Design the piece that presses on the end of an exhaust rod and drives it out of its rubber mount. It swings from the jaw of a plier lever.

Datum: its axle, z along the piece, away from the rod.
- Jaw: 3 mm plate with a straight edge 6.7 mm below the axle.
- Axle: a rivet, 4.4 mm thick on the near side and through the jaw, then 3 mm on the far side, where it is set. It needs flat seats 7 mm apart.
- Swing: from square to the jaw's edge, the lower end must move 17° toward the tool's pivot and 15° away, and stop there against the jaw.
- Reach: with the tool shut, the lower end must just enter a 22 mm slot whose top is 27.8 mm below the axle.

Rods are 8 to 13 mm thick, and the piece follows the tip into the rubber. The push is up to 925 N. Volume: 20,000 a year.

A round pin follows the rod's tip into the rubber without catching. It is 9 mm across and ends 28 mm below the axle, 0.2 mm past the top of the fork's slot. A 7 mm cup at 118° keeps it centred on the rod.

At the top, a 3.2 mm slot straddles the jaw, and flats 7 mm apart seat the rivet. That leaves two cheeks 1.9 mm thick. The near one has a 4.5 mm hole for the axle and the far one a 3.1 mm hole for the tail.

The slot's floor sets the swing. It lies 8.4 mm below the axle on the pivot side and 8.1 mm on the other, so one corner meets the jaw's edge at 17° and the other at 15°.

The pin is turned from C45 bar, milled, then hardened and blackened, since its face bears on steel rods all day.

CAD program (CadQuery, mm):

```python
"""Push pin."""

from math import cos, radians, sin, tan
import cadquery as cq

RIVET_PLAY = 0.1
JAW_EDGE = -6.7
PIN_D, PIN_TOP, PIN_CHAMFER = 9, 5.5, 0.4
PIN_FACE = -28
PIN_FLATS = 7
FLATS_END = -5.5
PIN_SLOT = 3.2
PIN_AXLE_D = 4.4
PIN_TAIL_D = 3
CUP_D, CUP_ANGLE = 7, 118  # seats on the tip of the hanger rod
SWIVEL = (-17, 15)  # fallen inward, the pin still points at a rod in the fork's slot
SLOT_FLOOR = [(x, (JAW_EDGE + x * sin(radians(end))) / cos(radians(end)))  # its two ends stop on the jaw's edge
              for x, end in zip((PIN_D / 2, -PIN_D / 2), SWIVEL)]
CUP_DEPTH = CUP_D / 2 / tan(radians(CUP_ANGLE / 2))

cup = cq.Solid.makeCone(CUP_D / 2, 0, CUP_DEPTH, pnt=cq.Vector(0, 0, PIN_FACE))
slot = (
    cq.Workplane("XZ")
    .polyline([*SLOT_FLOOR, (-PIN_D / 2, PIN_TOP), (PIN_D / 2, PIN_TOP)])
    .close()
    .extrude(PIN_SLOT / 2, both=True)
)
flats = (
    cq.Workplane("XY", origin=(0, 0, FLATS_END))
    .rarray(1, PIN_FLATS + PIN_D, 1, 2)
    .box(PIN_D, PIN_D, 2 * PIN_D, centered=(True, True, False))
)

pin = (
    cq.Workplane("XY", origin=(0, 0, PIN_FACE))
    .circle(PIN_D / 2)
    .extrude(PIN_TOP - PIN_FACE)
    .edges("%CIRCLE")
    .chamfer(PIN_CHAMFER)
    .cut(cup)
    .cut(slot)
    .cut(flats)
    .copyWorkplane(cq.Workplane("XZ", origin=(0, -PIN_FLATS / 2, 0)))
    .cboreHole(PIN_TAIL_D + RIVET_PLAY, PIN_AXLE_D + RIVET_PLAY, PIN_FLATS / 2)
)

result = pin
```
